Where boards enter and leave our placement machine, the conveyor's ends stick out through the side cover. They need a guard that lets boards through and keeps hands away from the belts.

Datum: the fixed board edge at transfer height, on the cover's outer face. The hole in the cover runs from 17 mm in front of the datum to 530 mm behind it, and from 54 mm below to 22 mm above. The rails stand out 41 mm. Boards are up to 356 mm wide, reckoned backward from the datum, and pass with parts up to 13 mm above transfer height. The cover has six 4.5 mm holes, in rows 68 mm below and 63 mm above the datum, at 10, 260 and 510 mm behind it. The next machine leaves us 50 mm.

The same piece should fit the left and right sides. It may get knocked by trolleys. 400 a year.

Bent sheet suits a long shallow box at 400 a year. I use 1.5 mm DC01 steel, laser-cut and folded into a hat section: two flanges flat on the cover and a channel standing 45 mm out. Its front wall clears the rails' ends by 2.5 mm and keeps within the 50 mm allowed.

The piece is 590 mm long, so it overlaps the hole in the cover at both ends. The two 22 mm flanges take the six screws through 5 mm holes, which leave a little room to align it. The four bends stiffen it against knocks.

The board's window is 34 mm high, from 12 mm below transfer height to 22 mm above. It is 540 mm long, more than a board needs, because it is centred on the guard. A hand could pass through it to the belts. The next machine, 5 mm away, prevents that; an open end of the line needs a further guard. The channel's own two ends are open too, and need closing plates. The holes are centred too, so the same piece, turned half round, fits the other side.

The part in OpenSCAD (millimetres):

```openscad
// Side guard. x runs out from the cover's outer face, y backward and z up; the brief's datum lies at (0, -225, 900).

$fn = 96;
eps = 0.01;

CLEARANCE_M4 = 4.5;  // ISO 273 medium
SHEET = 1.5;
BEND = 2;
GUARD_OUT = 45;
GUARD_Y = [-260, 330];
GUARD_Z = [845, 950];
GUARD_LIP = 22;
BOARD_WAY_Y = [-235, 305];
BOARD_WAY_Z = [888, 922];

low = GUARD_Z[0];
top = GUARD_Z[1];

function unit(v) = v / norm(v);
function middle(span) = (span[0] + span[1]) / 2;

// The points of a square corner c between a and b, rounded to radius r.
function rounded(a, c, b, r) =
    r == 0 ? [c] :
    let (u = unit(a - c), v = unit(b - c), steps = $fn / 4)
    [for (k = [0 : steps])
        let (t = 90 * k / steps)
        c + r * (u * (1 - sin(t)) + v * (1 - cos(t)))];

function xy(c) = [c[0], c[1]];

// An outline of square corners; a corner's third number is its radius.
module outline(corners) {
    n = len(corners);
    polygon([for (i = [0 : n - 1])
        each rounded(xy(corners[(i + n - 1) % n]), xy(corners[i]),
                     xy(corners[(i + 1) % n]), corners[i][2])]);
}

// The section of bent sheet, drawn in x and z.
module folded() {
    outline([
        [SHEET, low - GUARD_LIP, 0],
        [SHEET, low, BEND],
        [GUARD_OUT, low, BEND + SHEET],
        [GUARD_OUT, top, BEND + SHEET],
        [SHEET, top, BEND],
        [SHEET, top + GUARD_LIP, 0],
        [0, top + GUARD_LIP, 0],
        [0, top - SHEET, BEND + SHEET],
        [GUARD_OUT - SHEET, top - SHEET, BEND],
        [GUARD_OUT - SHEET, low + SHEET, BEND],
        [0, low + SHEET, BEND + SHEET],
        [0, low - GUARD_LIP, 0]
    ]);
}

// Cuts a profile drawn in y and z through the sheet whose inner face is at x.
module through_sheet(x) {
    translate([x - eps, 0, 0])
        rotate([90, 0, 90])
            linear_extrude(SHEET + 2 * eps)
                children();
}

module board_way(r = 5) {
    translate([middle(BOARD_WAY_Y), middle(BOARD_WAY_Z)])
        offset(r)
            square([BOARD_WAY_Y[1] - BOARD_WAY_Y[0] - 2 * r,
                    BOARD_WAY_Z[1] - BOARD_WAY_Z[0] - 2 * r], center = true);
}

module guard_bolts() {
    for (y = [-250, 0, 250], z = [low - GUARD_LIP / 2 - 2, top + GUARD_LIP / 2 + 2])
        translate([middle(GUARD_Y) + y, z])
            circle(d = CLEARANCE_M4 + 0.5);
}

module guard() {
    difference() {
        translate([0, GUARD_Y[1], 0])
            rotate([90, 0, 0])
                linear_extrude(GUARD_Y[1] - GUARD_Y[0])
                    folded();
        through_sheet(GUARD_OUT - SHEET) board_way();
        through_sheet(0) guard_bolts();
    }
}

guard();
```
